One of a toy robot's two eye gears only idles: its neighbour turns it, and nothing else is driven. It needs a small axle, 100,000 a year.

Measured rearward from the axle's front end, the gear's hub reaches to 4.3 mm and its rim to 4 mm. Its bore is 1.98 mm, blind, with a 0.25 mm lead-in, and ends 0.3 mm ahead of the axle. Next comes the bearing in a plastic plate that spans the whole gear, a 2.6 mm bore from 4.5 to 7.7 mm. Over its last 0.3 mm a lead-in widens it to 3.2 mm. Behind the plate, another gear turns from 10.4 mm on, its rim 6 mm from the axle's axis.

The axle goes in from behind and the gear is pressed on from the front, with an anvil behind the axle. After that neither may come off in a fall from 850 mm. The gear is 30 mm across and turns at 35 rpm with less than 1 N on its teeth, lightly greased.

With so little load, the axle only has to carry the gear and stay in place. A headed pin does both: the gear holds it in front and its head holds it behind, with no clip or screw.

It is made from 2.5 mm steel wire. The front 4.3 mm are squeezed down to 2 mm and knurled for the gear, whose hub stops at the step and so stays 0.2 mm clear of the plate. The next 3.6 mm run smooth in the bearing. The head is then upset to 4.4 mm across and 0.9 mm thick. It overlaps the bore's widened mouth by 0.6 mm all round, gives the anvil a flat face, and ends at 8.8 mm, clear of the gear behind the plate.

The bearing is short, so 0.1 mm of play lets the gear's rim move by about 0.5 mm. Its large, coarse teeth can stand that. The rim can then just touch the plate, 0.5 mm behind it, but the axle has 0.2 mm of end play to slide forward, so it only brushes.

CAD program (CadQuery, mm):

```python
"""Eye pin. Its axis is z, which points rearward; its front end lies at z = -8.4.

The knurl on the 2 mm end stands 0.06 mm proud, but is drawn plain.
"""

import cadquery as cq

PLAY = 0.2
SHAFT_D, BODY_D = 2, 2.5  # the steps of the shafts
HUB_WALL = 1.2
CHAMFER = 0.3
STEP = 0.25
HUB_R = SHAFT_D / 2 + HUB_WALL
EYE_FACE = -10
PLATE_Y = -3.9
EYE_SHAFT_Y, EYE_PIN_Y = EYE_FACE + 1.6, -0.5  # the front end; the pin's head
BODY_Y = PLATE_Y - PLAY
HEAD_END = EYE_PIN_Y + 0.9

# The corners (radius, level) of a stepped shaft: chamfered ends, and a short cone at the foot of each step.
corners = [
    (0, EYE_SHAFT_Y),
    (SHAFT_D / 2 - CHAMFER, EYE_SHAFT_Y),
    (SHAFT_D / 2, EYE_SHAFT_Y + CHAMFER),
    (SHAFT_D / 2, BODY_Y - CHAMFER),
    (BODY_D / 2, BODY_Y),
    (BODY_D / 2, EYE_PIN_Y - CHAMFER),
    (BODY_D / 2 + STEP, EYE_PIN_Y),
    (HUB_R, EYE_PIN_Y),
    (HUB_R, HEAD_END - CHAMFER),
    (HUB_R - CHAMFER, HEAD_END),
    (0, HEAD_END),
]

result = cq.Workplane("XZ").polyline(corners).close().revolve(360, (0, 0), (0, 1))
```
